A dirty-water tank under suction is rinsed through a hatch in its top. Design the hatch's cover; 1,500 are needed each year.

Background: the cover is lifted by hand after each shift. While the machine works, suction pulls it down.

Requirements:
- The opening is 116 x 280 mm with 40 mm corner radii, in a flat wall 5 mm thick.
- A foam collar, 12 mm high, is stretched over the part of the cover that enters the opening. It needs a gap of about 3.4 mm to the opening's edge all round.
- The suction reaches 8 kPa, and the cover must not sag enough to open the gap.
- A lid closes 17 mm above the tank's top.
- Inside the tank, a strainer under the opening reaches up to 22 mm below the tank's top.
- Wet gloves must find a hold on it.
- It meets dirty water and detergent, and is rinsed under a tap.

Suction on 0.031 m² at 8 kPa presses the cover down with about 250 N. The tank's edge can carry that, so the cover needs a rim to rest on and no latch.

It is moulded in polypropylene as a dish with 3 mm walls. The rim overlaps the opening by 6 mm all round and is 3 mm high, well under the lid. The dish reaches 18 mm down, which leaves 4 mm to the strainer. It stands 3.3 to 3.7 mm inside the opening's outline, with one degree of draft, and that is the collar's gap.

A plain 3 mm floor would be too soft. Taken as a strip across the 110 mm span, it would sag about 5 mm. Four ribs across the dish at 60 mm pitch, about 2 mm thick and 17 mm high, bring that to about 0.2 mm.

The same ribs are the handles: fingers reach between them and pull. They end just below the rim's top, so nothing catches on the lid.

CAD program (CadQuery, mm):

```python
"""Hatch cover. A plug whose ribs bear the suction and serve as grips"""

import math
import cadquery as cq

WALL = 3
DRAFT = math.tan(math.radians(1))
HATCH_SIZE = (116, 280, 40)


def inset(by):
    """The hatch's outline, moved inward."""
    length, width, radius = HATCH_SIZE
    return cq.Sketch().rect(length - 2 * by, width - 2 * by).vertices().fillet(radius - by)


def drafted(start, end, by):
    """Extrudes the inset outline with the mould's draft."""
    return (
        cq.Workplane("XY")
        .placeSketch(
            inset(by).moved(cq.Location(cq.Vector(0, 0, start))),
            inset(by + abs(end - start) * DRAFT).moved(cq.Location(cq.Vector(0, 0, end))),
        )
        .loft(ruled=True)
    )


def hatch_dish(w):
    return drafted(3 + w, w - 18, 3.3 + w).faces("<Z").edges().fillet(4.5 - w)


result = hatch_dish(0).union(drafted(0, 3, -6)).cut(hatch_dish(WALL))

rib = (
    cq.Workplane("YZ", origin=(5 - HATCH_SIZE[0] / 2, 0, 0))
    .polyline([(1.2, -16), (0.8, 2), (-0.8, 2), (-1.2, -16)])
    .close()
    .extrude(HATCH_SIZE[0] - 10)
)
for y in range(-90, 91, 60):
    result = result.union(rib.translate((0, y, 0)))
```
